When a cabinet door is locked, a cam 22 mm wide, its tip's corners cut back 5 mm, turns behind the front flange of the side panel and laps its free edge by 6.5 mm. The flange is only 1 mm steel, 18 mm wide, and bends when someone pulls hard at the door. Stiffen it there.

Taking the lock's height and the panel's outer side as datum: the cam sits centred at height 0, behind the flange, with 0.6 mm to spare, so the rear must stay clear apart from flat fastener heads beyond ±10 mm. Screw heads of 7.6 mm diameter sit 30 mm above and below, 13.5 mm in from the side. The shut door's edge stands 7.5 mm in front of the flange.

The same piece goes on at a second, spare lock height, so a cabinet takes two: 4,000 a year, used indoors.

Only the front of the flange is free, so the stiffener is a flat plate riveted on there. It is 13 x 36 mm, which leaves 2.5 mm of flange at each side and clears the screw heads above and below.

I use 1.5 mm galvanised steel, laser-cut and tumbled to take off the burr, as hands pass it. Two 3 mm rivets sit 13 mm above and below the lock's height, where the cam's corners are cut back.

The plate has a 7 x 17 mm window, which leaves 19 mm of its height, or 12.6 mm beside the two 3.2 mm rivet holes. Over 36 mm, stiffness there goes from 36 × 1³ = 36 to 29.6 + 12.6 × 1.5³ = 72, about double, without counting the grip of the rivets. With rivet heads it stands 3.3 mm proud, inside the 7.5 mm to the door.

The model, in CadQuery:

```python
"""Keeper. Stiffens the side panel's flange where the cam catches behind it; the upper one is spare.

Origin at the lock's height, in the middle of the cabinet and at the front of its frame; the panel's outer side is at x = -167.5."""

import cadquery as cq

T = 1.5
FRONT = -15.5  # front face of the flange, on which the plate lies
KEEPER_X = -158.5

keeper = (
    cq.Workplane("XZ", origin=(KEEPER_X, FRONT, 0))
    .rect(13, 36)
    .rect(7, 17)
    .pushPoints([(0, -13), (0, 13)])
    .circle(3.2 / 2)
    .extrude(T)
)

result = keeper
```
